Behind a servo motor's rear bracket an optical encoder needs a cover that keeps it to IP55 at up to 95 °C and comes off for service, 30,000 a year. From the bracket's face, x right seen from behind, the cover meets a 55.95 mm spigot 3.5 mm long with a 1 mm cord ring, a 2 mm dowel standing 3 mm at (28.4, 11.3), and screw heads 5.5 mm wide and 3 mm high on a 65 mm circle, 30° off the upright; its own M3 × 40 screws, 30° off the level, need 7 mm of thread beyond a 2 mm rim. Inside are ears 51.6 mm across to 5.5 mm, a 45 mm board to 18.1 mm and wires to 32 mm; on top a lead enters at x −1.5, z 10 mm through a 10 mm seal, under a hood with M2.5 screws at (−8.5, 6) and (8.5, 17.5), and the room is 70 mm across and 50 mm deep. Past the cover's corners a key must reach the motor's four M5 mounting bolts, at 45° on a 70 mm circle.

A deep cup with pockets and notches, at this volume, is a die casting: A380, with 0.8° of draft outside and 1.7° inside. Only the mouth is faced and bored and the holes drilled, those for the hood's screws also tapped, then it is painted with the mouth and the holes masked, since paint would use up the register's 0.05 mm of play.

It is 38 mm long with a 2.5 mm floor, so 35.5 mm remain inside for wires that reach 32 mm. The mouth has a 56 mm register, 4 mm deep, with a 20° lead-in that slips over the O-ring without cutting it. The bore behind it starts at about 55 mm and clears the encoder's ears.

The rear corners are notched 7 mm deep. The M3 × 40 screws then start 31 mm from the mouth, and 7 mm of thread remains past the bracket's rim. Pockets of 6.2 mm clear the bracket's screw heads.

The hood's screw holes are blind, which keeps water out. Since the greased ring grips, a notch 8 mm wide under the mouth takes a lever.

The model, in CadQuery:

```python
"""Encoder cover, with z rearward from its mouth and y up.

COVER_HOLE_XY and SMALL_SCREWS lie on its top: x to the left seen from behind, y rearward from 1.5 mm behind the mouth.
"""

from math import cos, radians, sin, tan
import cadquery as cq

FLANGE_L = 12
TIE_PCD, TIE_ANGLE = 65, 30  # M3 body screws, each side of the upright and of the level
M3_CLEAR = 3.4
CORE_DRAFT = 4
HOUSING_L = 54
RECESS_R = 5
REAR_BORE = 56
DOWEL_L = 10
DOWEL_IN = 5
DOWEL_CLEAR = 2.3
DOWEL_XY = (28.4, 11.3)
REGISTER_L, RING_LEAD_L, RING_LEAD_ANGLE = 4, 0.8, 20
RIM_T = 2
COVER_W, COVER_H, COVER_L, COVER_DRAFT = 63, 65, 38, 0.8
COVER_TOP_RIB, COVER_SIDE_RIB, COVER_RIB_R, COVER_EDGE_R = 20.7, 20.3, 1.8, 1
NOTCH_DEPTH, NOTCH_R = 7, 3.3
COVER_BORE, COVER_FLOOR, COVER_CORE_DRAFT = 55.2, 2.5, 1.7
HEAD_POCKET_D, HEAD_POCKET_DEPTH = 6.2, 24  # over the bracket's screws
COVER_HOLE_D, COVER_HOLE_XY = 10, (1.5, 8.5)  # the board's plug passes through it end first
PRY_W, PRY_DEPTH, PRY_REACH = 8, 1.5, 3  # a notch in the mouth's underside, to lever the cover off
HOOD_THREAD, HOOD_DRILL = 3.2, 3.9  # blind, so that no water follows the screws in
SMALL_AT = 69.5
SMALL_SCREW_X = 8.5
SMALL_SCREW_Y = 4.5
FAR_SCREW_Y = 16
BRACKET_AT = FLANGE_L + HOUSING_L
COVER_AT = BRACKET_AT + RIM_T


def polar(r, angle):
    return r * cos(radians(angle)), r * sin(radians(angle))


def slope(angle):
    return tan(radians(angle))


UPRIGHT_TIES = [polar(TIE_PCD / 2, a + s * TIE_ANGLE) for a in (90, 270) for s in (-1, 1)]
LEVEL_TIES = [polar(TIE_PCD / 2, a + s * TIE_ANGLE) for a in (0, 180) for s in (-1, 1)]
SMALL_SCREWS = [(SMALL_SCREW_X, SMALL_SCREW_Y), (-SMALL_SCREW_X, FAR_SCREW_Y)]
COVER_TOP = cq.Plane(
    origin=(0, COVER_H / 2 - (SMALL_AT - COVER_AT) * slope(COVER_DRAFT), SMALL_AT - COVER_AT),
    xDir=(-1, 0, 0),
    normal=(0, 1, slope(COVER_DRAFT)),
)


def revolved(points):
    """Half a section (radius, z), revolved about z."""
    return cq.Workplane("XZ").polyline(points).close().revolve(360, (0, 0, 0), (0, 1, 0))


def body_outline(width, height, top_rib, side_rib, rib_r):
    """The body's cross-shaped outline, recessed at the corners for the mounting bolts."""
    w, h = width / 2, height / 2
    quarter = [(w, side_rib), (top_rib, side_rib), (top_rib, h)]
    half = quarter + [(-x, y) for x, y in reversed(quarter)]
    corners = half + [(-x, -y) for x, y in half]
    recesses = cq.selectors.BoxSelector((-top_rib - 0.1, -side_rib - 0.1, -1), (top_rib + 0.1, side_rib + 0.1, 1))
    return (
        cq.Sketch()
        .polygon(corners + corners[:1])
        .vertices(">X or <X or >Y or <Y")
        .fillet(rib_r)
        .reset()
        .vertices(recesses)
        .fillet(RECESS_R)
        .reset()
    )


def blind_hole(d, depth, wide=0, wide_depth=0, point=118):
    """A drilled hole along +z that ends in the drill's point; its mouth is tapped or reamed to wide."""
    mouth = [(wide / 2, 0), (wide / 2, wide_depth), (d / 2, wide_depth)] if wide else [(d / 2, 0)]
    return revolved([(0, 0), *mouth, (d / 2, depth), (0, depth + d / 2 / slope(point / 2))])


def pry_notch():
    profile = cq.Sketch().rect(PRY_W, 2 * PRY_REACH).vertices().fillet(1).reset()
    return (
        cq.Workplane("XY", origin=(0, -COVER_H / 2, 0))
        .placeSketch(profile)
        .extrude(PRY_DEPTH, taper=CORE_DRAFT)
    )


def cover_blank():
    """The cover as it is cast."""
    blank = (
        cq.Workplane("XY")
        .placeSketch(body_outline(COVER_W, COVER_H, COVER_TOP_RIB, COVER_SIDE_RIB, COVER_RIB_R))
        .extrude(COVER_L, taper=COVER_DRAFT)
        .faces(">Z")
        .edges()
        .fillet(COVER_EDGE_R)
    )
    # Notches for the heads of the cover screws
    x, y = polar(TIE_PCD / 2, TIE_ANGLE)
    wide = NOTCH_R + NOTCH_DEPTH * slope(2)
    corners = (
        cq.Sketch()
        .rarray(2 * (x + wide), 2 * (y + wide), 2, 2)
        .rect(4 * wide, 4 * wide)
        .reset()
        .vertices()
        .fillet(wide)
        .reset()
    )
    notches = cq.Workplane("XY", origin=(0, 0, COVER_L)).placeSketch(corners).extrude(-NOTCH_DEPTH, taper=2)
    # Room for the encoder, and pockets over the bracket's screws
    room = (
        cq.Workplane("XY")
        .circle(COVER_BORE / 2)
        .extrude(COVER_L - COVER_FLOOR, taper=COVER_CORE_DRAFT)
        .faces(">Z")
        .edges()
        .fillet(1.5)
    )
    pockets = (
        cq.Workplane("XY")
        .pushPoints(UPRIGHT_TIES)
        .circle(HEAD_POCKET_D / 2)
        .extrude(HEAD_POCKET_DEPTH, taper=2)
        .faces(">Z")
        .edges()
        .fillet(1)
    )
    return blank.cut(notches).cut(room).cut(pockets).cut(pry_notch())


r = REAR_BORE / 2
cover = cover_blank()

# Register, screw holes and dowel hole
lead = RING_LEAD_L * slope(RING_LEAD_ANGLE)  # lead-in for the O-ring
cover = cover.cut(revolved([(0, 0), (r + lead, 0), (r, RING_LEAD_L), (r, REGISTER_L), (0, REGISTER_L)]))
cover = cover.cut(cq.Workplane("XY").pushPoints(LEVEL_TIES).circle(M3_CLEAR / 2).extrude(COVER_L))
cover = cover.cut(blind_hole(DOWEL_CLEAR, DOWEL_L - DOWEL_IN - RIM_T + 1).translate((*DOWEL_XY, 0)))

# Under the hood: hole for the encoder lead, and M2.5 holes
cover = cover.cut(
    cq.Workplane(COVER_TOP)
    .workplane(offset=1)
    .moveTo(*COVER_HOLE_XY)
    .circle(COVER_HOLE_D / 2)
    .extrude(-COVER_H / 4)
)
screw_hole = blind_hole(2.05, HOOD_DRILL, 2.5, HOOD_THREAD).val()
for x, y in SMALL_SCREWS:
    place = cq.Location(COVER_TOP) * cq.Location(cq.Vector(x, y, 0), cq.Vector(1, 0, 0), 180)
    cover = cover.cut(cq.Workplane(obj=screw_hole.moved(place)))

result = cover
```
